- What it does: locks a crimped contact into a polyamide connector housing. The contact is pushed in from behind and must click home at any rotation.
- Datum: z = 0 lies 10 mm behind a step in the housing's bore; +z is the direction of insertion.
- Housing bore: 7.5 mm at the step (z = 10), widening to 7.75 mm at z = -4.5. It has no other feature to hold on to.
- Contact: collar 6.5 mm across, z = 8 to 9.95 when home; shank 5.3 mm just behind it; barrel 4.6 mm.
- Pull on the contact, backward: 80 N.
- Service: -40 to +85 °C, outdoors.
- One million a year.

Thin legs must spread by 0.55 mm and spring back, so the ring is stamped from 0.2 mm stainless spring strip and folded into an eight-sided sleeve. It is 10 mm long and is pressed home against the step. The seam is butted, so the sleeve can't shrink away from the bore.

Six legs, 1.2 mm wide, stand in windows and lean inward. The collar spreads them, and they close behind it to a 5.4 mm circle. At 80 N their ends carry 80 / (6 x 1.2 x 0.2) = 56 MPa. Legs on six of the eight sides catch the round collar at any rotation.

Six barbs, 2 mm wide, point backward and outward and bite 0.2 mm into the bore, so a pull digs them in. They press on the polyamide with 80 / (6 x 2 x 0.2) = 33 MPa. That is the weak point when hot, and needs a pull test at 85 °C.

The part in CadQuery (millimetres):

```python
"""Retaining ring."""

import math

import cadquery as cq

RING = dict(count=8, t=0.2, r=0.8, apothem=3.4, seam=0.04, length=10)
BARB_W, BARB, LEG_W, LEG, RING_SIDES = 2, (-30, 0.6), 1.2, (6.7, 5.9), (-3, -2, -1, 1, 2, 3)
WINDOW_W, WINDOW_Z = 1.7, (1.8, 8.2)  # each leg stands in a window
TONGUE_RADIUS = 1.5  # barbs and legs bend along the grain, at this many corner radii


def bent_strip(start, way, bend, t, r):
    """Side view of a strip that leaves start along way (+1 or -1 in z); bend is (degrees toward -x, straight after)."""
    angle, run = math.radians(bend[0]), bend[1]
    radius = math.copysign(r + t / 2, angle)

    def at(side, a, along=0):
        reach = radius + side
        return (
            start[0] - radius + reach * math.cos(a) - along * math.sin(a),
            start[1] + way * (reach * math.sin(a) + along * math.cos(a)),
        )

    return (
        cq.Workplane("XZ")
        .moveTo(*at(-t / 2, 0))
        .threePointArc(at(-t / 2, angle / 2), at(-t / 2, angle))
        .lineTo(*at(-t / 2, angle, run))
        .lineTo(*at(t / 2, angle, run))
        .lineTo(*at(t / 2, angle))
        .threePointArc(at(t / 2, angle / 2), at(t / 2, 0))
        .close()
    )


def sleeve(count, t, r, apothem, seam, length):
    """A many-sided sleeve from z = 0, with its seam in the middle of the side toward +Y."""
    outer, inner = (
        cq.Workplane("XY")
        .polygon(count, 2 * size / math.cos(math.pi / count))
        .extrude(length)
        .edges("|Z")
        .fillet(corner)
        for size, corner in ((apothem + t, r + t), (apothem, r))
    )
    slit = cq.Workplane("XY").box(seam, 2 * apothem, length, centered=(True, False, False))
    return outer.cut(inner).rotate((0, 0, 0), (0, 0, 1), 180 / count).cut(slit)


def on_side(body, k, count, **_):
    return body.rotate((0, 0, 0), (0, 0, 1), 360 * k / count - 90)


def tongue(z, way, bend, width, t, r, apothem, **_):
    """A barb or leg that leaves a sleeve's wall at z."""
    return bent_strip((apothem + t / 2, z), way, bend, t, TONGUE_RADIUS * r).extrude(width / 2, both=True)


leg, barb = tongue(WINDOW_Z[0], 1, LEG, LEG_W, **RING), tongue(0, -1, BARB, BARB_W, **RING)
window = cq.Workplane("XY", origin=(RING["apothem"], 0, WINDOW_Z[0])).box(
    1, WINDOW_W, WINDOW_Z[1] - WINDOW_Z[0], centered=(True, True, False)
)

part = sleeve(**RING)
for k in RING_SIDES:
    part = part.cut(on_side(window, k, **RING))
    part = part.union(on_side(leg, k, **RING)).union(on_side(barb, k, **RING))

result = part
```
